Inside an upright clay extruder, this screw must move 1.4 cm³/s of clay with grit up to 1.5 mm against 3 bar, at no more than 50 rpm; 60 are made a year. From the shoulder under its thrust bearing, downward, stirring blades are welded to its shank between 25 and 119 mm, the hopper's cone runs from 131 to 201, and a 40 mm bore follows to 297, where the nozzle starts to narrow; upward, bearings with a 15 mm bore fill the first 47 mm, and a coupling with a 14 mm bore drives the end at up to 40 N m. A shaft seal for a 20 mm shaft sits round it from 3 to 10 mm below the shoulder, and clay and wash water touch it from there down.

Stainless 304 resists the wet clay and takes the blades' welds. The screw is turned from bar, and its channel chased on the lathe.

The flight is 36 mm across in the 40 mm bore, so 2 mm all round lets the grit through. On a 20 mm root, with a pitch of 25 and a flight 4 thick, one turn displaces 14.8 cm³. At 20 rpm that is 4.9 cm³/s before leakage, which leaves plenty for slip past the wide gap; the real flow must be tested. The flight makes 6¾ turns and starts just above the cone, where it picks up clay.

Above it the shank stays plain for the blades. Its 20 mm suit the seal, but its surface does not: a lip that meets grit wants about 55 HRC, and turned 304 has only some 200 HB, so it would soon be grooved and leak toward the bearings. Once the blades are welded on, the shank must be hard-chromed from 2 to 12 mm below the shoulder and plunge-ground to 20 h11, Ra 0.2 to 0.8. The 14 mm end has a 5 mm key seat, 20 long and 3 deep. Its torsion modulus is about 474 mm³, so 40 N m gives 84 MPa.

The part in CadQuery (millimetres):

```python
"""Feed screw: z points up, and the shoulder under the thrust bearing lies at z = 3."""

import math
import cadquery as cq

LEAD = 0.5
RING_FIT = 0.006

KEY = {14: (5, 2), 19: (6, 2.5), 22: (6, 2.5)}  # DIN 6885: width (h9, so never over its size), and height above the shaft
SHELF_Z = 37
SHELF_T = 10
SCREW_D, SCREW_ROOT, SCREW_PITCH, FLIGHT, FLIGHT_TOP, FLIGHT_END, SHANK_END = 36, 20, 25, 4, -120, -290, 72  # 15 cm3 a turn
FLIGHT_TURNS = 6.75  # both ends of the flight are milled blunt
LID_TOP = SHELF_Z + SHELF_T + 3
THRUST_Z = 3
AUGER = [  # (radius, height)
    (0, FLIGHT_END - 10),
    (7 / 2, FLIGHT_END - 10),
    (SCREW_ROOT / 2, FLIGHT_END),
    (SCREW_ROOT / 2, THRUST_Z - LEAD),
    (SCREW_ROOT / 2 - LEAD, THRUST_Z),
    ((15 + RING_FIT) / 2, THRUST_Z),
    ((15 + RING_FIT) / 2, LID_TOP - 1),
    (14 / 2, LID_TOP - 1),
    (14 / 2, SHANK_END - LEAD),
    (14 / 2 - LEAD, SHANK_END),
    (0, SHANK_END),
]


def spun(profile):
    """The solid of a profile of (radius, height) about z."""
    return cq.Workplane("XZ").polyline(profile).close().revolve(360, (0, 0, 0), (0, 1, 0))


screw = spun(AUGER)

span = spun([
    (0, FLIGHT_END),
    (SCREW_D / 2 - LEAD, FLIGHT_END),
    ((SCREW_D + 3) / 2, FLIGHT_END + 2),
    ((SCREW_D + 3) / 2, FLIGHT_TOP),
    (0, FLIGHT_TOP),
])
for k in range(math.ceil(FLIGHT_TURNS)):
    helix = cq.Wire.makeHelix(
        SCREW_PITCH, min(FLIGHT_TURNS - k, 1) * SCREW_PITCH, SCREW_D / 2, center=cq.Vector(0, 0, FLIGHT_END)
    )
    thread = (
        cq.Workplane("XZ")
        .polyline([
            (4, FLIGHT_END),
            (SCREW_D / 2, FLIGHT_END),
            (SCREW_D / 2, FLIGHT_END + FLIGHT),
            (4, FLIGHT_END + FLIGHT),
        ])
        .close()
        .sweep(cq.Workplane(obj=helix), isFrenet=True)
        .translate((0, 0, k * SCREW_PITCH))
    )
    screw = screw.union(thread.intersect(span))

# DIN 6885 A 5 x 5 x 20
key_seat = (
    cq.Workplane("YZ", origin=(4, 0, SHANK_END - 11))
    .sketch()
    .rect(KEY[14][0], 20)
    .vertices()
    .fillet(KEY[14][0] / 2 - 0.01)
    .finalize()
    .extrude(3)
)
screw = screw.cut(key_seat)

result = screw
```
